Seals a motor's side cable cover to IP65, at -20 to 50 °C outside. Datum: the flat seat; y runs forward from the cover's rear wall, x from its middle.

- Seat: two castings that meet in a seam at y = 19, then, from a second seam at y = 30.5, the motor's stack of steel sheets, level with them. The first casting has an opening 16 wide, from y = 2.8 to 14.8; the second one 14 wide, from 22 to 25.6. Plugs pass through both openings, and water mustn't enter by either seam.
- Cover: 33 mm square. A recess 31.2 mm square and 1.9 high faces the seat. Screws stand at x ±12.5, y 8.5 and 24.5, on feet 4.6 wide that run outward.
- Cables: two, 6.5 mm thick, at x ±5.1 and 7 mm high. They leave through the 2 mm front wall, in arches of 4.1 mm radius that are open to the seat.
- A clamp inside fills the room up to y = 28.8; its feet stand at y 25.8 to 27.
- 10,000 a year.

One NBR moulding does the work of a gasket and two grommets, so no joint is left between them.

The flat part is 30.9 mm square and 2.5 mm thick; the 1.9 mm recess squeezes its edge by 24%, and the clamp presses the middle. It has a separate window for each casting, with 6.6 mm of solid rubber between them. The seam at y = 19 runs under that strip, so each opening has an unbroken sealing line on its own casting. The front window runs on to y = 27.3 and lets the clamp's feet through to the metal. That leaves 3.2 mm of rubber on the second casting before the steel sheets begin, and the clamp presses it there. Slots 4.9 mm wide clear the screws' feet.

At the front, the rubber rises into the arches with a radius of 4.3 mm, 0.2 mm more than theirs. The holes are 6.3 mm for 6.5 mm cables. A flange 1.8 mm thick behind the wall keeps a pulled cable from drawing the grommets out.

The mould opens along the seat's normal, and one slide carries the pins for both cable holes.

The model, in OpenSCAD:

```openscad
// Cable seal. A flat gasket with a flanged grommet for each cable, drawn unsqueezed.
//
// Each window has its own sealing line on one casting; their seam runs under solid rubber and leads nowhere.

$fn = 96;
eps = 0.01;

Z_HOOD = 7;
HOOD_SIZE = 33;
HOOD_SCREW_X = 12.5;
HOOD_SCREW_Z = [15.5, 31.5];
HOOD_WALL = 2;
LIP_WIDE = 0.9;
FOOT_WIDE = 4.6;
GASKET_THICK = 2.5;
GASKET_PLAY = 0.15;
GASKET_WINDOWS = [[16, 4, 15], [14.4, 21.6, 27.3]];  // width, from, to: one on each casting
CABLE_X = 5.1;
CABLE_HIGH = 7;
ARCH_R = 4.1;
ARCH_SPLAY = 3;
SQUEEZE = 0.2;
GROMMET_BORE = 6.3;
GROMMET_R = 5;
GROMMET_THICK = 1.8;
HOOD_SCREWS = [for (z = HOOD_SCREW_Z, sx = [-1, 1]) [sx * HOOD_SCREW_X, z]];

function polar(r, angle) = [r * cos(angle), r * sin(angle)];

function lean(height, angle) = height * tan(angle);

// A rounded rectangle across the y axis, from y = start to y = end.
module band(wide, start, end, radius) {
    translate([0, (start + end) / 2])
        offset(r = radius) offset(delta = -radius)
            square([wide, abs(end - start)], center = true);
}

module scallops(width) {
    for (p = HOOD_SCREWS)
        translate([p[0], p[1] - Z_HOOD])
            hull() {
                circle(d = width);
                translate([sign(p[0]) * 10, 0]) circle(d = width);
            }
}

// Round-topped openings about both cables, down to z = 0, on the cover's front wall.
module arches(radius, splay = 0) {
    p = polar(radius, splay);
    foot = p[0] + lean(CABLE_HIGH + p[1], splay);
    for (x = [-CABLE_X, CABLE_X])
        translate([x, CABLE_HIGH]) {
            circle(radius);
            polygon([[-foot, -CABLE_HIGH], [foot, -CABLE_HIGH], p, [-p[0], p[1]]]);
        }
}

// Stands an XY profile upright, from y = front back to y = front - long.
module upright(front, long) {
    translate([0, front, 0])
        rotate([90, 0, 0])
            linear_extrude(long) children();
}

GROMMET_LONG = HOOD_WALL + 0.2 + GROMMET_THICK;

size = HOOD_SIZE - 2 * (LIP_WIDE + GASKET_PLAY);

module gasket() {
    linear_extrude(GASKET_THICK)
        difference() {
            band(size, (HOOD_SIZE - size) / 2, (HOOD_SIZE + size) / 2, 0.5);
            for (window = GASKET_WINDOWS)
                band(window[0], window[1], window[2], 0.5);
            scallops(FOOT_WIDE + 2 * GASKET_PLAY);
        }
}

module flange() {
    hull() {
        translate([-CABLE_X - GROMMET_R, 0])
            square([2 * (CABLE_X + GROMMET_R), CABLE_HIGH]);
        for (x = [-CABLE_X, CABLE_X])
            translate([x, CABLE_HIGH]) circle(GROMMET_R);
    }
}

module seal() {
    difference() {
        union() {
            gasket();
            upright(HOOD_SIZE, GROMMET_LONG)
                arches(ARCH_R + SQUEEZE, ARCH_SPLAY);
            upright(HOOD_SIZE - GROMMET_LONG + GROMMET_THICK, GROMMET_THICK)
                flange();
        }
        upright(HOOD_SIZE + eps, GROMMET_LONG + 2 * eps)
            for (x = [-CABLE_X, CABLE_X])
                translate([x, CABLE_HIGH]) circle(d = GROMMET_BORE);
    }
}

seal();
```
